- 500,000 needed a year, for a cheap floor panel used in dry rooms.
- The part fills a steel tray under a steel lid, keeps the two apart and carries shear between them. Both are bonded to it.
- Datum: panel centre; Z0 is the inside of the tray base.
- Tray walls: inner faces 594.9 mm apart at Z0.5 and 597.95 mm at Z29.5, leaning out by 3 degrees. The inside radius at their foot is 0.5 mm.
- Lid: underside at Z30.08. Its rim needs backing out to the walls.
- Lid seats: four 90 degree cones on a 540 mm square, 13.4 mm wide at Z30.08 and narrowing downward to 7 mm. They press on this part.
- An M6 screw passes through each seat and clamps with 1 kN.
- Load: 3 kN on a 25 mm square, also at mid-edge, over a 540 mm span. Shear may add 0.5 mm of sag at most, counting a 300 mm width.

Shear stiffness decides the material. MDF with a shear modulus of at least 100 MPa gives 3,000 x 540 / (4 x 300 x 29.9 x 100) = 0.45 mm at the edge, at a low price. A 30 mm board sanded to 29.9 mm leaves 0.09 mm for adhesive on each face.

The top is 597.9 mm square, which backs the lid's rim and leaves about 0.05 mm to the walls. The sides slope by 3.5 degrees rather than the walls' 3, because a 3 degree slope would run the lower edge into the bend radius. Tilted saw blades cut this plain bevel directly.

A jig drills four 7 mm bores, with 0.5 mm of room around each screw. Their 90 degree countersinks are 13.2 mm wide at the top face, so each lid seat beds fully. The clamp load then presses with 1,000 N / 98 mm² = 10 MPa on average.

The part in FreeCAD (millimetres):

```python
"""Core. Its underside is at z = 0, one adhesive film (0.09 mm) above the brief's Z0."""

from math import radians, sqrt, tan

import FreeCAD as App
import Part
from FreeCAD import Vector

MODULE = 600
HEIGHT = 31
LEAN = 3  # degrees that the tray walls lean out: they clear the neighbouring panels, and the lid's folded edges close on them as a dovetail
SHEET = 0.46
CORE = 597.9  # within 0.1, at the top: there it backs the walls and carries the rim of the lid
CORE_H = 29.9  # 30 mm board, bought sanded to this size within 0.1
CORE_BEVEL = LEAN + 0.5  # so that its lower edges clear the bends of the tray
GLUE = (HEIGHT - CORE_H) / 2 - SHEET  # film on each face
HOLE_EDGE = 30
HOLE_PITCH = MODULE - 2 * HOLE_EDGE
BORE = 7  # through lid and core, and on through the tray
SEAT_D = 13  # a 90 degree cone down to the bore: the head lies 0.2 under the floor
SEAT_BACK = SHEET * sqrt(2)  # from that cone straight down to the back of the sheet
COUNTERSINK = SEAT_D + 2 * (SEAT_BACK - SHEET - GLUE)  # in the core: the whole back of the seat beds on it


top = CORE / 2
bottom = top - CORE_H * tan(radians(CORE_BEVEL))

# A wedge tapers along Y: turn it up to Z
core = Part.makeWedge(
    -bottom, 0, -bottom, -top, -top,
    bottom, CORE_H, bottom, top, top,
)
core.rotate(Vector(0, 0, 0), Vector(1, 0, 0), 90)

sink = COUNTERSINK / 2  # radius, and depth to the tip of the 90 degree cone
for x in (-HOLE_PITCH / 2, HOLE_PITCH / 2):
    for y in (-HOLE_PITCH / 2, HOLE_PITCH / 2):
        bore = Part.makeCylinder(BORE / 2, CORE_H + 2, Vector(x, y, -1))
        countersink = Part.makeCone(0, sink, sink, Vector(x, y, CORE_H - sink))
        core = core.cut(bore).cut(countersink)

result = core
Part.show(result)
```
